- This spring is a one-way clutch: it stops a prosthetic elbow from being forced into flexion, and lets go when its free end is pushed back.
- It must hold 70 N m in one direction, in traction grease with a friction of 0.10.
- Along the elbow axis (y, from the middle plane) it sits on a turning steel drum, 25 mm in diameter, y = -9.3 to 2.9.
- It continues on a fixed plate's barrel, 25.04 mm, y = 3.05 to 6.75. The plate beyond has a groove for the last turn, 0.92 mm deep where it ends, and a 1.5 mm slot there that takes the spring's end. Round the slot's mouth the plate is sunk 1.4 mm, to clear the end's bend.
- A release ring with a 33.65 mm bore rides round it, from y = -8 to 6.55.
- A 3 mm screw pushes the free end at y = -12.3, about 17 mm from the axis, and turns it by 6°. The drum must then run free.
- Seen from the screw's end of the axis, flexion turns the drum anticlockwise, and the tip of the free end stands about 144° anticlockwise of the slot.
- 1,500 a year.

The full load runs through the wire, so its section comes first. Wire of 4.2 x 0.9 mm, on edge, carries 70,000 / 14.57 = 4,800 N on 3.76 mm2, which is 1,280 MPa. A 2.5 mm wide wire would see about 2,300 MPa. Hardened spring steel takes the first, not the second.

The thin side lies along the axis, so a pitch of 0.92 mm puts 12.7 turns on the drum. They are wound 0.055 mm tight, to start the grip. I estimate that they hold 125 N m, still to be tested. About four more turns grip the fixed barrel and take most of the pull off the hook, which is bent flatwise to a 1 mm radius along the wire's middle. That is 0.55 mm on the inside, so the ends are bent before the wire is hardened.

Turning the free end by 6° opens the coils by about 0.04 mm in diameter, enough to free the drum. That end is a 7.5 mm leg with its tip bent aside to meet the screw. The bore is ground and matched to its drum.

The model shows the spring as it is wound, before it goes on. Going on opens the coils by 0.055 mm on the drum and 0.095 mm on the barrel, which turns the free end away from the screw by 8.6 + 5.4 = 14°. Wound to the 17.3 turns that it has in place, the spring would stay out of the screw's reach and the elbow would stay locked. So it is wound 14° further, to 17.34 turns. The tip of its free end is made 158° from the hook, and comes to stand at the 144° asked for once the spring is on.

The model, in build123d:

```python
"""Flexion spring, a right-handed coil. Its axis is z, which runs along the elbow's +y; z = 0 is the middle of the wire at the free end, y = -8.8.
It is drawn free, as it is wound; going on its drum and barrel turns the free end back by 14 degrees."""

import math
from build123d import *

FLEXION_DRUM_D = 25
WRAP_CORNER = 0.15
FLEXION_WIRE = (4.2, 0.9)
FLEXION_PITCH = 0.92
FLEXION_TURNS = 17.34  # as wound; 17.3 once it is on
FLEXION_TIGHT = 0.055
FLEXION_TANG, FLEXION_HOOK = (7.5, 1.4, 3.7), (0, 1, 1.3)  # leg, bend and length


def polar(r, angle, about=(0, 0)):
    return (about[0] + r * math.cos(math.radians(angle)), about[1] + r * math.sin(math.radians(angle)))


def taut(pulleys, offset=0):
    """The edges of a line drawn tight over pulleys (x, z, radius; negative for a clockwise wrap, 0 at the two ends), shifted to its right by offset."""
    runs = []
    for (x0, z0, r0), (x1, z1, r1) in zip(pulleys, pulleys[1:]):
        heading = math.degrees(math.atan2(z1 - z0, x1 - x0) - math.asin((r1 - r0) / math.hypot(x1 - x0, z1 - z0)))
        runs.append((heading, polar(r0 + offset, heading - 90, (x0, z0)), polar(r1 + offset, heading - 90, (x1, z1))))
    edges = [Edge.make_line(*runs[0][1:])]
    for (x, z, r), before, after in zip(pulleys[1:], runs, runs[1:]):
        wrap = math.copysign(((after[0] - before[0]) * math.copysign(1, r)) % 360, r)
        edges += [Edge.make_three_point_arc(before[2], polar(r + offset, before[0] - 90 + wrap / 2, (x, z)), after[1]), Edge.make_line(*after[1:])]
    return edges


def ribbon(left, right):
    """The face between two chains of edges that run side by side."""
    return Face(Wire([*left, Edge.make_line(left[-1] @ 1, right[-1] @ 1), *right, Edge.make_line(right[0] @ 0, left[0] @ 0)]))


FLEXION_BORE = FLEXION_DRUM_D - FLEXION_TIGHT


def clutch_coil(wire, bore, pitch, turns):
    """Right-handed about z, from +x at z = 0."""
    r = (bore + wire[0]) / 2
    with BuildSketch(Plane.XZ) as profile, Locations((r, 0)):
        RectangleRounded(*wire, WRAP_CORNER)
    return Solid.sweep(profile.sketch.face(), Edge.make_helix(pitch, pitch * turns, r), is_frenet=True)


def clutch_hook(wire, bore, pitch, turns, sizes, onward, up):
    """A leg that leaves the coil after so many turns, onward (1) or back (-1), and is bent flatwise along z (up 1) or against it. It has no rounded corners"""
    (leg, bend, length), angle, wide = sizes, 360 * turns, wire[1] / 2 - 0.03
    rise = onward * leg * pitch / math.pi / (bore + wire[0])  # the leg keeps the coil's lead
    with BuildPart() as hook:
        with BuildSketch(Plane((*polar((bore + wire[0]) / 2, angle), pitch * turns), x_dir=(*polar(onward, angle + 90), 0), z_dir=(*polar(onward, angle), 0))):
            path = [(-0.2, 0, 0), (leg, rise + up * bend, up * bend), (leg + bend, rise + up * (bend + length), 0)]
            add(ribbon(taut(path, -wide), taut(path, wide)))
        extrude(amount=wire[0] / 2 - 0.06, both=True)
    return hook.part


wire = (FLEXION_WIRE, FLEXION_BORE, FLEXION_PITCH)
with BuildPart() as spring:
    add(clutch_coil(*wire, FLEXION_TURNS))
    add(clutch_hook(*wire, 0, FLEXION_TANG, -1, -1))
    add(clutch_hook(*wire, FLEXION_TURNS, FLEXION_HOOK, 1, 1))

result = spring.part
```
